- Holds the bearings on which a crane's boom swings, at the head of its column.
- Datum: the middle of the column, on the pivot's axis.
- Two column side plates, 12 thick, have their outer faces at ±80 and bores of 80.4.
- From each end a bronze bush is pressed in: outside 60.09, 50 long, with a flange 76 across that seats on the end face at ±80. A 50 mm pin runs in both.
- The two bushes must be in line after the column is welded.
- Load: up to 98 kN across the axis, when the lift cylinder reaches its relief pressure. The boom swings through 70 degrees at 5 degrees a second.
- Both bushes are greased from one M8 × 1 nipple, reached from behind.
- 30 a year, in mud and water.

One tube through both side plates also closes the space between the two bushes, so that one nipple can feed both, which two separate rings would not allow. I turn it from S355 hollow bar: 80 mm outside, 160 mm long, so its ends are flush with the column's outer faces and seat the bushes' flanges.

The bore is 60 mm, finished after the boss is welded in, and gives each bush 0.09 mm of interference. One-millimetre chamfers lead the bushes in. The 10 mm wall spreads the load into the side plates. Each bush takes half of 98 kN on 50 × 50 mm, about 20 MPa.

Between the bushes 60 mm of the bore stays free. An M8 × 1 hole at mid-length fills this space with grease, which feeds both bearings.

The part in build123d (millimetres):

```python
"""Pivot boss, along z from one outer face of the column, whose middle is at z = 80; x points to the rear."""

import math
from functools import cache
from build123d import *

COLUMN_HALF = 80
BOSS_D = 80
BUSH_D = 60
BASE = (Align.CENTER, Align.CENTER, Align.MIN)
CUT = Mode.SUBTRACT
X = Vector(1, 0, 0)


def sin(degrees):
    return math.sin(math.radians(degrees))


def cos(degrees):
    return math.cos(math.radians(degrees))


def outline(*corners, mode=Mode.ADD):
    """A polygon in the open sketch; a third number rounds that corner."""
    points, turns = [Vector(*c[:2]) for c in corners], []
    for k, (corner, p) in enumerate(zip(corners, points)):
        if len(corner) > 2:
            u, v = (points[k - 1] - p).normalized(), (points[(k + 1) % len(points)] - p).normalized()
            half = u.get_angle(v) / 2
            reach = corner[2] * cos(half) / sin(half)
            turns.append((p + u * reach, p + (u + v).normalized() * corner[2] * (1 / sin(half) - 1), p + v * reach))
        else:
            turns.append((p,))
    edges = []
    for before, turn in zip(turns[-1:] + turns, turns):
        if (before[-1] - turn[0]).length > 1e-6:
            edges.append(Edge.make_line(before[-1], turn[0]))
        if len(turn) > 1:
            edges.append(Edge.make_three_point_arc(*turn))
    add(Face(Wire(edges)), mode=mode)


def rod(d, at, along, length, mode=Mode.ADD):
    with Locations(Plane(at, z_dir=along)):
        Cylinder(d / 2, length, align=BASE, mode=mode)


def bore(d, at, along, depth):
    rod(d, at, along, depth, CUT)


def turned(*profile, mode=Mode.ADD):
    """Revolves a section of (radius, z) corners about z."""
    with BuildSketch(Plane.XZ, mode=Mode.PRIVATE) as section:
        outline(*profile)
    revolve(section.sketch, axis=Axis.Z, mode=mode)


@cache
def make_pivot_boss():
    with BuildPart() as boss:
        r, length = BUSH_D / 2, 2 * COLUMN_HALF
        turned((r + 1, 0), (BOSS_D / 2, 0), (BOSS_D / 2, length), (r + 1, length), (r, length - 1), (r, 1))
        bore(8, (0, 0, length / 2), X, BOSS_D)  # grease goes into the room between the bushes
    return boss.part


result = make_pivot_boss()
```
